The two skins of a drone's left wing meet edge to edge along the nose. At 0.9 mm thick they offer almost no area for a bond, so the seam needs backing from inside.

Required:

- Back the seam from 446 to 820 mm off the aircraft's centre line. Another backing piece ends at 446.
- Fit the wing's inside: NACA 2413, chord 190 at the inner end and 151 at the outer one, with the leading edge swept back 39 mm between them.
- Take the noses of three ribs, each 2 thick, at 560, 720 and 812.
- Hold the seam while the outer wing lifts 30 N at 4 g.
- Serve outdoors in dry weather, 120 a year.

The skins need a bonding face that follows a tapering, swept nose. I print a thin channel in PA12 powder, standing on its end. Its section changes all the way along, which rules out an extruded profile.

The outside lies 1.08 mm under the wing's surface: 0.9 mm of skin and 0.18 mm of glue. It wraps round the nose and runs back to 7.2 mm behind the wing's leading edge at the inner end: 3.5% of the chord, and 0.6 mm more for lying under the skin. That gives each skin more than 2,000 mm² of bond. As the wing bends, lift shears the seam along the span. If the nose alone carried the full 30 N, with the skins taken as 20 mm apart, that would be 30 / 20 = 1.5 N per millimetre of seam. The bond is over 7 mm wide at the inner end, so it would see about 0.21 MPa. Epoxy on roughened nylon holds a few MPa.

The wall is 1 mm. The channel is open to the rear, so the ribs' noses enter it as tongues and line it up before the skins close. It needs no notches for them. The inner end starts 0.15 mm outboard of 446, to leave a glue gap to the next piece.

CAD program (CadQuery, mm):

```python
"""Left outer edge strip, drawn where it sits in the aircraft.

x = 0 is the aircraft's centre line, and the left wing lies at negative x. y counts forward from the aircraft's nose tip, and z up from the wing's chord plane.
A station is a distance behind the nose tip."""

import math
import cadquery as cq

UPPER, LOWER = (1, -1)
BOND = 0.15  # glue gap to the next piece
SEAM = 0.09  # half the glue line at the skins; each skin's rim stands off the parting by this much
TRAILING = 478
LEADING = [(0, 248), (740, 316), (802, 323), (829, 330), (847, 337), (865, 349), (877, 362), (885, 376), (891, 389), (897, 409), (900, 423)]
WING_FOIL = (0.13, 0.02, 0.4)  # NACA 2413: thickness, camber, half the trailing edge
CAMBER_AT = 0.4
SKIN_WALL = 0.9
UNDER_SKIN = SKIN_WALL + 2 * SEAM
EDGE_STRIPS, EDGE_SHARE, EDGE_WALL = (446, 820), 0.035, 1  # strips behind the leading edge's seam: outer ends, share of the chord


def through(rows, at):
    """The values at a place on smooth curves that pass through the rows and never overshoot them."""
    steps = [b[0] - a[0] for a, b in zip(rows, rows[1:])]
    rates = [[(v - u) / h for u, v in zip(a[1:], b[1:])] for a, b, h in zip(rows, rows[1:], steps)]
    between = [[3 * (g + h) * p * q / ((2 * g + h) * p + (g + 2 * h) * q) if p * q > 0 else 0 for p, q in zip(a, b)] for a, b, g, h in zip(rates, rates[1:], steps, steps[1:])]
    slopes = [rates[0], *between, rates[-1]]
    k = min(max(sum(r[0] <= at for r in rows) - 1, 0), len(steps) - 1)
    t, h = (at - rows[k][0]) / steps[k], steps[k]
    return [(1 + 2 * t) * (1 - t) ** 2 * a + t * (1 - t) ** 2 * h * p + t * t * (3 - 2 * t) * b + t * t * (t - 1) * h * q
            for a, b, p, q in zip(rows[k][1:], rows[k + 1][1:], slopes[k], slopes[k + 1])]


def foil_point(u, chord, half, foil):
    """Distance behind the nose and height of a NACA four-digit section; u squared is the share of the chord."""
    thick, camber, edge = foil
    f = u * u
    swell = 5 * thick * (0.2969 * u - 0.126 * f - 0.3516 * f ** 2 + 0.2843 * f ** 3 - 0.1036 * f ** 4)
    mean = camber * (1 - ((f - CAMBER_AT) / (CAMBER_AT if f < CAMBER_AT else 1 - CAMBER_AT)) ** 2)
    return chord * f, chord * (mean + half * swell) + half * edge * f


def foil_arc(x, lead, trail, half, foil, inset=0, reach=1):
    """One face of an airfoil, from its nose back to a share of the chord, drawn in by inset."""
    chord, points = trail - lead, []
    for u in (k / 14 * math.sqrt(reach) for k in range(15)):
        (back, z), (back_0, z_0), (back_1, z_1) = (foil_point(v, chord, half, foil) for v in (u, u - 1e-4, u + 1e-4))
        sink = inset * (back_1 - back_0) / math.hypot(back_1 - back_0, z_1 - z_0)
        points.append(cq.Vector(x, -(lead + back + inset * (1 - u) ** 3), z - half * (min(sink, 0.7 * abs(z)) if u < 0.5 else sink)))
    return cq.Edge.makeSpline(points, parameters=list(range(15)))


def foil_section(x, lead, trail, foil, inset=0, reach=1):
    top, bottom = (foil_arc(x, lead, trail, half, foil, inset, reach) for half in (UPPER, LOWER))
    return cq.Wire.assembleEdges([top, cq.Edge.makeLine(top.endPoint(), bottom.endPoint()), bottom])


def leading(rows, x, inset=0):
    """The station of a leading edge; where it sweeps round, a wall's inside lies further back."""
    return through(rows, x)[0] + inset * (math.hypot(1, through(rows, x + 0.5)[0] - through(rows, x - 0.5)[0]) - 1)


def edge_strip(start, end):
    """A channel in the wing's nose: both skins are pressed onto it and bonded"""

    def nose(inset, share, past):
        places = [start - past + (end - start + 2 * past) * k / 16 for k in range(17)]
        sections = [foil_section(x, leading(LEADING, x, inset), TRAILING, WING_FOIL, inset, share) for x in places]
        return cq.Workplane(obj=cq.Solid.makeLoft(sections))

    return nose(UNDER_SKIN, EDGE_SHARE, 0).cut(nose(UNDER_SKIN + EDGE_WALL, 2 * EDGE_SHARE, 1))


def make_right_outer_edge_strip():
    return edge_strip(EDGE_STRIPS[0] + BOND, EDGE_STRIPS[1])


piece = make_right_outer_edge_strip()

result = piece.mirror("YZ")
```
